Design the side wall of a camera crane's dolly; one design serves both sides, turned half round. Datum: mid-length, studio floor; (x; z) in mm.

Edges: floor below z 70, x ±420 (M6: ±55, ±160, ±300). Deck above z 325, x ±220 (M6: ±120, ±205). Panels at 42° from (±228; 331) to (±360; 212) (M5: 20, 75, 155 down). End covers at ±420 (M5: z 110, 155).

Faces: 25 mm axles (±395; 190), 1.3 kN each. Bulkheads M6 (±194; 90, 190, 290). Pods M5 (±215; 100, 265). Brackets M8 (±352, ±388; 86). Drives M4 (±45, ±135; 109, 221). Stops M10 (345; 140), (0; 281). Reader M12 x 1 (0; 250). Motor M8 (±308, ±352; 190.5), sliding 12 inward, 4 outward.

Openings: shaft, 50 mm (±305; 120); cables, 100 x 50 (±90; 270). Any window is shut by a clear 3 mm pane, glued inside with 10 mm of lap, to keep hands from the slew belt.

24 a year.

Almost everything on the dolly meets this wall, so I want one flat piece with its holes drilled from one jig. It is laser-cut from 12 mm 6061-T6, then drilled, reamed and tapped.

The edge threads set the thickness: an M6 in a 12 mm edge has 3 mm of metal on each side, and 10 mm plate would leave only 2 mm. The axle load is no problem, at 1,300 N / (25 x 12) = 4.3 MPa in the bore.

The top edge rises 6 mm at each end of the deck, which drops between the two steps with 0.4 mm to spare at either end. The motor's screws get slots 25 mm long and 9 mm wide, enough for their 16 mm of travel. The shaft, cable and motor openings are repeated at both ends, so the same piece works on either side. A triangular window lies under each slope.

CAD program (build123d, mm):

```python
"""Frame plate, drawn lying flat: y is the brief's z, and z runs outward from the inner face."""

import math
from typing import NamedTuple
from build123d import *

GAUGE = 480  # between the wheels' middles
RAIL_H = 40
BOGIE_X = 395
WHEEL_X = 90
WHEEL_D = 160
BOGIE_DROP = 70
BOGIE_GAP = 62
BOGIE_T = 15
CROSS_SEAT = 25
LINE_HOLE_D = 50
TORQUE_AT = (50, 50)
AXLE_Z = RAIL_H + WHEEL_D / 2
PIVOT_Z = AXLE_Z + BOGIE_DROP
BOGIE_OUT = BOGIE_GAP / 2 + BOGIE_T
FLOOR_Z, FLOOR_T, DECK_TOP, DECK_T = 60, 10, 340, 15
POD_X = 220
POD_END_T = 10
FRAME_X, FRAME_Y, FRAME_T, FRAME_LOW = 420, 150, 12, 212
SLOPE = 42
SLOPE_X = 228
SLOPE_Z = 331
PANEL_T = 5
COVER_T = 3
COVER_R = 4
BULKHEAD_X = 194
GUIDE_X = 370
STATIONS, STATION_Z, STATION_SPAN = (-135, -45, 45, 135), 165, 112  # drives and relays in the pods
WIRE_HOLE_X, WIRE_HOLE_Z, WIRE_HOLE_D = 90, 270, 50
FLOOR_TOP, DECK_Z, FRAME_IN = FLOOR_Z + FLOOR_T, DECK_TOP - DECK_T, FRAME_Y - FRAME_T
SLEW_RECESS = 2
SPINDLE_T = 12
BELT_SLACKEN = 12
BELT_TIGHTEN = 4
DOG_T = 12
SCALE_Z = 250
MOTOR_PLATE_T = 15
MOTOR_PLATE_Z = 198
MOTOR_PLATE_SCREW = 22
PITCH = {3: 0.5, 4: 0.7, 5: 0.8, 6: 1, 8: 1.25, 10: 1.5, 12: 1.75}
TAP_DRILL = {3: 2.5, 4: 3.3, 5: 4.2, 6: 5, 8: 6.8, 10: 8.5, 12: 10.2}
CLEARANCE = {3: 3.4, 4: 4.5, 5: 5.5, 6: 6.6, 8: 9, 10: 11, 12: 13}
CAP_HEAD = {3: 5.5, 4: 7, 5: 8.5, 6: 10, 8: 13, 10: 16}
SENSOR_M = 12


class Ring(NamedTuple):  # bolted crossed roller bearing
    d: int
    od: int
    b: int
    pitch: int
    roller: float
    n: int
    inner_pcd: int
    outer_pcd: int
    m: int
    sink: float


class Belt(NamedTuple):  # HTD belt on two pulleys
    pitch: int
    width: int
    teeth: int
    n1: int
    n2: int
    centres: float


SLEW_RING = Ring(115, 240, 28, 178, 11.2, 12, 139, 217, 8, 8.6)
SLEW_BELT = Belt(8, 30, 132, 24, 72, 330.3)
SLEW_RING_Z = DECK_Z + SLEW_RECESS - SLEW_RING.b
X, Y, Z = Vector(1, 0, 0), Vector(0, 1, 0), Vector(0, 0, 1)
HERE = Location()
HALF_TURN = Rot(0, 0, 180)
ABOVE, BELOW = (Align.CENTER, Align.CENTER, Align.MIN), (Align.CENTER, Align.CENTER, Align.MAX)
CUT = Mode.SUBTRACT
EDGE = -0.5  # the usual lead-in chamfer


def sin(degrees):
    return math.sin(math.radians(degrees))


def cos(degrees):
    return math.cos(math.radians(degrees))


def at(x, y, z, up=Z, along=None):
    """A frame at a point, with its z axis up and its x axis along."""
    along = along or (X if abs(up.X) < 0.9 else Y)
    return Location(Plane((x, y, z), x_dir=along - up * along.dot(up), z_dir=up))


def outline(*corners):
    """A flat face through corners (x, y) or (x, y, size): a positive size rounds the corner, a negative one chamfers it."""
    points, turns = [Vector(c[0], c[1]) for c in corners], []
    for k, corner in enumerate(corners):
        p, size = points[k], corner[2] if len(corner) > 2 else 0
        back, on = (points[k - 1] - p).normalized(), (points[(k + 1) % len(points)] - p).normalized()
        half = math.radians(back.get_angle(on)) / 2
        reach = size / math.tan(half) if size > 0 else -size
        crown = p + (back + on).normalized() * (size / math.sin(half) - size) if size > 0 else None
        turns.append((p + back * reach, crown, p + on * reach))
    edges = []
    for k, (start, crown, end) in enumerate(turns):
        if crown is not None:
            edges.append(Edge.make_three_point_arc(start, crown, end))
        elif start != end:
            edges.append(Edge.make_line(start, end))
        if end != (following := turns[(k + 1) % len(turns)][0]):
            edges.append(Edge.make_line(end, following))
    face = Face(Wire(edges))
    return face if face.normal_at().Z > 0 else -face


def mirrored(*corners):
    """An outline that is symmetric about its y axis, from its right half."""
    return outline(*corners, *[(-c[0], *c[1:]) for c in reversed(corners) if c[0]])


def holes(d, depth, *places, lead=0):
    with Locations(*[place * Pos(0, 0, lead) for place in places]):
        Cylinder(d / 2, depth + lead, align=BELOW, mode=CUT)


def fit_bore(d, depth, *places):
    """A fitting bore with a lead-in chamfer."""
    holes(d, depth, *places)
    with Locations(*places):
        Cone(d / 2, d / 2 - EDGE, -EDGE, align=BELOW, mode=CUT)


def threads(m, depth, *places, lead=0):
    """Blind tapped holes, drilled two pitches deeper."""
    holes(m, depth, *places, lead=lead)
    holes(TAP_DRILL[m], depth + math.ceil(2 * PITCH[m]), *places)


class Screws(NamedTuple):
    head: str  # Cap, Button or Sunk
    m: int
    length: int
    grip: float  # from the seat to the mouth of the thread
    seats: list


def clear(screws, place=HERE, counterbore=0):
    """Clearance holes for these screws, in the piece that lies at place."""
    seats = [place.inverse() * seat for seat in screws.seats]
    holes(CLEARANCE[screws.m], screws.grip + 1, *seats)
    with Locations(*seats):
        if screws.head == "Sunk":
            Cone(screws.m / 2, 1.12 * screws.m, 0.62 * screws.m, align=BELOW, mode=CUT)
        if counterbore:
            Cylinder(math.ceil(CAP_HEAD[screws.m] + 0.6) / 2, counterbore, align=ABOVE, mode=CUT)


def tap(screws, place=HERE, through=0):
    """Threads for these screws, in the piece that lies at place."""
    mouths = [place.inverse() * seat * Pos(0, 0, -screws.grip) for seat in screws.seats]
    if through:
        holes(screws.m, through + 1, *mouths, lead=0.5)
    else:
        threads(screws.m, math.ceil(screws.length - screws.grip + 1.5 * PITCH[screws.m]), *mouths, lead=0.5)


SIDES = (-1, 1)
TORQUE_POST_L = GAUGE / 2 - BOGIE_OUT - FRAME_Y
TORQUE_SCREW = Screws("Cap", 10, 55, TORQUE_POST_L, [at(BOGIE_X - TORQUE_AT[0], -FRAME_Y - TORQUE_POST_L, PIVOT_Z - TORQUE_AT[1], -Y)])
FRAME_MID, POD_END_MID = FRAME_Y - FRAME_T / 2, POD_X - POD_END_T / 2
FRAME_AT = at(0, -FRAME_IN, 0, -Y)
PANEL_AT = at(SLOPE_X, 0, SLOPE_Z, Vector(sin(SLOPE), 0, cos(SLOPE)))
GUIDE_AT = [Pos(a * GUIDE_X, -FRAME_Y, FLOOR_Z) for a in SIDES]
SLEW_MOTOR_X = -SLEW_BELT.centres
STATION_AT = [at(x, -FRAME_Y, STATION_Z, -Y) for x in STATIONS]
FLOOR_SCREWS = Screws("Cap", 6, 25, FLOOR_T, [at(x, -FRAME_MID, FLOOR_Z, -Z) for x in (-300, -160, -55, 55, 160, 300)])
DECK_SCREWS = Screws("Button", 6, 30, DECK_T, [at(x, -FRAME_MID, DECK_TOP) for x in (-205, -120, 120, 205)])
BULKHEAD_SCREWS = Screws("Cap", 6, 25, FRAME_T, [at(a * BULKHEAD_X, -FRAME_Y, z, -Y) for a in SIDES for z in (90, 190, 290)])
POD_END_SCREWS = Screws("Cap", 5, 25, FRAME_T, [at(a * POD_END_MID, -FRAME_IN, z, Y) for a in SIDES for z in (100, 265)])
GUIDE_SCREWS = Screws("Cap", 8, 30, FRAME_T, [place * at(a * 18, FRAME_T, 26, Y) for place in GUIDE_AT for a in SIDES])
STATION_SCREWS = Screws("Cap", 4, 12, 4, [place * Pos(0, a * STATION_SPAN / 2, 4) for place in STATION_AT for a in SIDES])
PANEL_SCREWS = Screws("Button", 5, 12, PANEL_T, [PANEL_AT * Pos(x, a * FRAME_MID, PANEL_T) for a in SIDES for x in (20, 75, 155)])
COVER_SCREWS = Screws("Button", 5, 12, COVER_T, [at(FRAME_X + COVER_T, a * FRAME_MID, z, X) for a in SIDES for z in (110, 155)])
DOG_Z = SLEW_RING_Z - SPINDLE_T - DOG_T
SLEW_STOP_SCREW = Screws("Cap", 10, 16, 0, [at(0, -FRAME_IN, DOG_Z + DOG_T / 2, Y)])
LINE_HOLES = [(a * (BOGIE_X - WHEEL_X), AXLE_Z) for a in SIDES]


def turned(screws):
    return screws._replace(seats=[HALF_TURN * seat for seat in screws.seats])


def both(screws):
    return screws._replace(seats=screws.seats + turned(screws).seats)


def frame_window(side, lap=0):
    x, z, run = 240 - lap, FRAME_LOW - lap, 90 + 3.6 * lap
    return outline((side * x, z, 10), (side * (x + run), z, 10), (side * x, z + run * sin(SLOPE) / cos(SLOPE), 10))


foot = SLOPE_X + (SLOPE_Z - FRAME_LOW) * cos(SLOPE) / sin(SLOPE)
with BuildPart() as plate:
    with BuildSketch():
        add(mirrored((FRAME_X, FLOOR_TOP), (FRAME_X, FRAME_LOW, COVER_R + 1), (foot, FRAME_LOW), (SLOPE_X, SLOPE_Z), (POD_X + 0.4, SLOPE_Z), (POD_X + 0.4, DECK_Z)))
        for a in SIDES:
            add(frame_window(a), mode=CUT)
            with Locations((a * WIRE_HOLE_X, WIRE_HOLE_Z)):
                SlotOverall(2 * WIRE_HOLE_D, WIRE_HOLE_D, mode=CUT)
            with Locations(*[(a * (SLEW_MOTOR_X + (BELT_SLACKEN - BELT_TIGHTEN) / 2) + b * MOTOR_PLATE_SCREW, MOTOR_PLATE_Z - MOTOR_PLATE_T / 2) for b in SIDES]):
                SlotOverall(BELT_SLACKEN + BELT_TIGHTEN + CLEARANCE[8], CLEARANCE[8], mode=CUT)  # to fit and tension the slew belt
    extrude(amount=FRAME_T)
    fit_bore(CROSS_SEAT, FRAME_T, *[at(a * BOGIE_X, PIVOT_Z, 0, -Z) for a in SIDES])
    holes(SENSOR_M, FRAME_T, Pos(0, SCALE_Z, FRAME_T))
    holes(LINE_HOLE_D, FRAME_T, *[Pos(x, z, FRAME_T) for x, z in LINE_HOLES])
    for screws in (BULKHEAD_SCREWS, POD_END_SCREWS, GUIDE_SCREWS):
        clear(screws, FRAME_AT)
    for screws in (FLOOR_SCREWS, DECK_SCREWS, both(PANEL_SCREWS), both(COVER_SCREWS)):
        tap(screws, FRAME_AT)
    for screws in (STATION_SCREWS, TORQUE_SCREW, SLEW_STOP_SCREW):
        tap(screws, FRAME_AT, through=FRAME_T)

result = plate.part
```
